- Job: a watertight window in the left cheek of a swimming robot. An infrared distance sensor looks out sideways through it.
- Datum: nose tip; X aft, Z up, left is −Y. The window's centre is at X 91, Z −22, and its axis runs straight across the body.
- It sits in a round hole of 19.2 mm, on a shoulder round the sensor's 16.2 mm bore. The recess can be cut up to 3 mm deep.
- The sensor's sender and receiver together span 12.2 mm about the axis.
- The outside must lie flush with the hull. There, |Y/h|ⁿ + |Z/b|ⁿ = 1, with h 33.5, b 41.5, n 2.4 at X 80, and h 37, b 43, n 2.5 at X 114, joined smoothly.
- Pool water at 1.2 m: 11.8 kPa from outside.
- Five a year.

A flat disc would leave a step in the hull, so both faces follow the hull's curve, about 1.6 mm apart. In air, the even thickness also keeps the pane from acting as a strong lens in front of the sensor. Under water it can't: with air behind the pane, the hull's slope of 20° there tips the beam about 5° down, and the curve spreads it by about 1° each way. A distance sensor forms no picture, and can live with that.

Taken as a flat plate resting on the 16.2 mm bore, the pane sees 1.25 × 0.0118 × 8.1² / 1.6² = 0.4 MPa. Strength is no issue, and 1.6 mm leaves enough to polish.

The disc is 19 mm across. That leaves 0.1 mm all round for glue, and a seat 1.4 mm wide on the shoulder, outside the sensor's view.

A double-curved pane is awkward to cut from sheet, and five a year don't justify a mould. It is printed in clear resin, standing on its edge so that no supports touch the faces, then polished and bonded in.

CAD program (CadQuery, mm):

```python
"""Left window."""

import math
import cadquery as cq

HULL = [(0, 1.5, -1.5, 1.5, 2, 2), (5, 6.5, -6.5, 4.5, 2, 2), (14, 12.5, -14.5, 8, 2, 2), (24, 17.5, -23, 11.5, 2, 2),
        (42, 24.5, -34.5, 18, 2, 2.1), (60, 29.5, -39, 24, 2.1, 2.3), (80, 33.5, -41.5, 28.5, 2.2, 2.4),
        (114, 37, -43, 34, 2.2, 2.5), (150, 37, -43, 37, 2.2, 2.5), (199, 35, -43, 38, 2.2, 2.4)]
HULL_STATIONS = [0, 1, 3, 6, 10, 15, 21, 28, 36, 45, 55, 66, 78, 91, 105, 120, 135, 151, 167, 183, 199]
HEAD_END = HULL[-1][0]
PANE = 1.6
CHEEK_X, CHEEK_Z, WINDOW_D = 91, -22, 19


def row_at(rows, x):
    """The row at x, on smooth curves that pass through the given rows and never overshoot them."""
    rates = [[(v - u) / (b[0] - a[0]) for u, v in zip(a, b)] for a, b in zip(rows, rows[1:])]
    slopes = [rates[0], *([2 * p * q / (p + q) if p * q > 0 else 0 for p, q in zip(a, b)] for a, b in zip(rates, rates[1:])), rates[-1]]
    k = min(max(sum(r[0] <= x for r in rows) - 1, 0), len(rows) - 2)
    h = rows[k + 1][0] - rows[k][0]
    t = (x - rows[k][0]) / h
    return [(1 + 2 * t) * (1 - t) ** 2 * a + t * (1 - t) ** 2 * h * p + t * t * (3 - 2 * t) * b + t * t * (t - 1) * h * q
            for a, b, p, q in zip(rows[k], rows[k + 1], slopes[k], slopes[k + 1])]


def steps(first, last, count):
    return [first + (last - first) * k / count for k in range(count + 1)]


def section(x, half, belly, back, full_above, full_below):
    """The oval across the body at x, widest at z = 0."""
    edges = []
    for high, power in ((back, full_above), (belly, full_below)):
        fine = [cq.Vector(x, half * math.copysign(abs(math.cos(t)) ** (2 / power), math.cos(t)), high * abs(math.sin(t)) ** (2 / power)) for t in steps(0, math.pi, 400)]
        run = [0]
        for a, b in zip(fine, fine[1:]):
            run.append(run[-1] + (b - a).Length)
        spots = [(sum(r <= s for r in run) - 1, s) for s in steps(0, run[-1], 12)[1:-1]]
        points = [cq.Vector(x, half, 0), *(fine[i] + (fine[i + 1] - fine[i]) * ((s - run[i]) / (run[i + 1] - run[i])) for i, s in spots), cq.Vector(x, -half, 0)]
        ways = [cq.Vector(0, 0, math.copysign(run[-1] / 12, way * high)) for way in (1, -1)]
        edges.append(cq.Edge.makeSpline(points, tangents=ways, parameters=list(range(13)), scale=False))
    return cq.Wire.assembleEdges(edges)


def inset(outline, x, wall):
    """The row that lies a wall inside the outline at x, measured square to its slope."""
    row, behind, ahead = outline(x), outline(x - 0.05), outline(x + 0.05)
    return x, *(row[i] - wall * math.copysign(math.hypot(1, (ahead[i] - behind[i]) / 0.1), row[i]) for i in (1, 2, 3)), *row[4:]


def hull_row(x):
    return row_at(HULL, x)


def hull(wall=0, first=0, last=HEAD_END):
    """The head from first to last, or what lies a wall inside it."""
    stations = [first, *(s for s in HULL_STATIONS if first + 0.5 < s < last - 0.5), last]
    return cq.Workplane(obj=cq.Solid.makeLoft([section(*inset(hull_row, x, wall)) for x in stations]))


window = (
    cq.Workplane("XZ", origin=(CHEEK_X, 0, CHEEK_Z))
    .circle(WINDOW_D / 2)
    .extrude(45)
    .intersect(hull())
    .cut(hull(PANE, 3, 120))
)

result = window
```
